- Distance piece between a leg support's joint and the cuff that guides a patient's thigh.
- Datum: the joint's inner face. The cuff's metal band sits 92 mm further in, square to the stem.
- Joint side: an M8 knob screw comes through the joint and stands 12 mm out of its face. The user loosens it to turn the cuff and tightens it to hold the angle.
- Cuff side: an M8 × 16 screw through a 4 mm band.
- It guides the knee sideways and does not carry the leg's weight.
- Close to skin and clothing; wiped daily.
- Yearly need: 400.

A plain round bar with a thread in each end meets this. I turn it from aluminium 6061, 18 mm in diameter and 92 mm long. The load is only sideways guidance, so light metal will do, and a round bar has no corners against the leg.

Both screws enter 12 mm. The M8 threads are 16 mm deep, so neither screw bottoms before it clamps; that matters most at the knob, which is tightened by hand many times. Around the thread 5 mm of wall remains.

The end faces do the holding. They are turned square, because the joint grips the cuff's angle by friction on that face, 17 mm across inside its chamfer. The outer edges have 0.5 mm chamfers, which keep burrs off clothing. The thread mouths are drawn sharp, and a burr there would hold the clamped faces apart: both must be countersunk to 9 mm when the bar is made.

CAD program (build123d, mm):

```python
"""Cuff stem."""

from build123d import *

PITCH = {3: 0.5, 4: 0.7, 5: 0.8, 6: 1, 8: 1.25, 10: 1.5, 12: 1.75}
TAP_DRILL = {3: 2.5, 4: 3.3, 5: 4.2, 6: 5, 8: 6.8, 10: 8.5, 12: 10.2}
STEM_L = 92


def turned(*corners):
    """The half section of a round piece, from corners (diameter, z) or (diameter, z, chamfer)."""
    points, line = [Vector(c[0] / 2, 0, c[1]) for c in corners], []
    for k, (p, c) in enumerate(zip(points, corners)):
        line += [p + (q - p).normalized() * c[2] for q in (points[k - 1], points[(k + 1) % len(points)])] if c[2:] else [p]
    return Face(Wire.make_polygon(line))


def bores(places, d, depth):
    """Round holes that go down the z of each place."""
    with Locations(*places):
        Cylinder(d / 2, depth, align=HANGING, mode=Mode.SUBTRACT)


def drilled(places, d, depth):
    """Blind holes that end in the drill's point."""
    with Locations(*places):
        add(Solid.revolve(turned((0, 0), (d, 0), (d, -depth), (0, -depth - 0.3 * d)), 360, Axis.Z), mode=Mode.SUBTRACT)


def tapped(places, d, depth):
    bores(places, d, depth)
    drilled(places, TAP_DRILL[d], depth + 3 * PITCH[d])


STANDING, HANGING = (Align.CENTER, Align.CENTER, Align.MIN), (Align.CENTER, Align.CENTER, Align.MAX)
FLIP = Rot(180, 0, 0)

with BuildPart() as stem:
    Cylinder(9, STEM_L, align=STANDING)
    chamfer(stem.edges().filter_by(GeomType.CIRCLE), 0.5)
    tapped([FLIP, Pos(0, 0, STEM_L)], 8, 16)

result = stem.part
```
